Thirty-two thin stainless tubes make up one anode of an ion pump. They need one part that ties them together, rests on insulators and takes the supply. Datum: the centre of the bundle; x points away from the pump's axis, z up.

The tubes are 18 mm across and 28 mm long, and lie along y. They stand in three touching, staggered columns at x = -15.6, 0 and 15.6, of 11, 10 and 11 tubes. The bundle is 198 mm high.

Insulators above and below have 3.8 mm pegs at x = ±7.5, y = 0. Their length will be set to suit. The supply strip is fixed on top by an M3 screw at x = -45, y = 0.

The anode is at +7 kV, so keep 3 mm from earthed metal: cups with rims at z = ±104.5, the pocket's end at x = 32, and plates at y = ±22. It works in ultra-high vacuum, baked at 300 °C. 600 a year.

One bent strip can do all three jobs. It is 304L like the tubes, so it spot welds to them, and 1 mm thick. Laser and brake make it without tooling.

The strip is a U, 200 mm high outside, that wraps the bundle's outer column and its two ends. It is welded to the 11 outer tubes and to the end tubes of the inner column. The rest are welded to each other.

Its width of 20 mm is less than the tubes' 28 mm, so it stays 12 mm from the earthed plates. The outside lies 4.5 mm from the cup rims and 6.4 mm from the pocket's end.

The lower arm is 48 mm long, enough to pass the centre line of the inner column, where it is welded. The upper one is 76 mm, to reach the supply screw with 5.4 mm of metal beyond the hole's centre. Both arms have 4 mm holes for the pegs, and their corners are rounded to 4 mm, since sharp corners raise the electric field.

The part in FreeCAD (millimetres):

```python
"""Anode strap. Wraps three sides of the tubes; the long arm reaches the supply strip.

Here y is up and z points towards the pump's axis, from the strap's back at z = 0.
The bundle's centre, the brief's datum, is at z = 25.6.
"""

from math import cos, radians

import FreeCAD as App
import Part
from FreeCAD import Vector

STRIP = 1
CLEAR = {3: 3.4, 4: 4.5, 6: 6.6, 8: 8.4}
CELL_D = 18
CELL_ROW = 11
ROW_PITCH = CELL_D * cos(radians(30))
ANODE_X = 89
STRAP_W, STRAP_H = 20, CELL_ROW * CELL_D + 2 * STRIP
STRAP_X = ANODE_X + ROW_PITCH + CELL_D / 2 + STRIP
STRAP_SHORT, STRAP_LONG, STRAP_R = 48, 76, 4
STANDOFF_PITCH = 15
PEG_D = 4
LINK_PITCH = 88
Y = Vector(0, 1, 0)


def block(length, width, height, r):
    """A block on z = 0, its two lower edges along x rounded."""
    box = Part.makeBox(length, width, height, Vector(-length / 2, -width / 2, 0))
    edges = [e for e in box.Edges
             if abs(e.CenterOfMass.x) < 0.001 and abs(e.CenterOfMass.z) < 0.001]
    return box.makeFillet(r, edges)


def channel(length, width, depth, t, r):
    """A sheet bent to a U: its back on z = 0, its length along x."""
    outer = block(length, width, depth, r + t)
    inner = block(length, width - 2 * t, depth, r)
    return outer.cut(inner.translated(Vector(0, 0, t)))


strap = channel(STRAP_W, STRAP_H, STRAP_LONG, STRIP, STRIP)
strap = strap.cut(Part.makeBox(STRAP_W, STRAP_W, STRAP_LONG,
                               Vector(-STRAP_W / 2, -STRAP_H / 2 - STRAP_W / 2, STRAP_SHORT)))
ends = [e for e in strap.Edges
        if e.CenterOfMass.z > STRAP_SHORT - 1 and abs(e.CenterOfMass.x) > STRAP_W / 4]
strap = strap.makeFillet(STRAP_R, ends)

holes = []
for side in (-1, 1):
    z = STRAP_X - ANODE_X + side * STANDOFF_PITCH / 2
    holes.append(Part.makeCylinder(PEG_D / 2, STRAP_H + 2 * STRIP,
                                   Vector(0, -STRAP_H / 2 - STRIP, z), Y))
holes.append(Part.makeCylinder(CLEAR[3] / 2, STRAP_H,
                               Vector(0, 0, STRAP_X - LINK_PITCH / 2), Y))

result = strap.cut(holes)
Part.show(result)
```
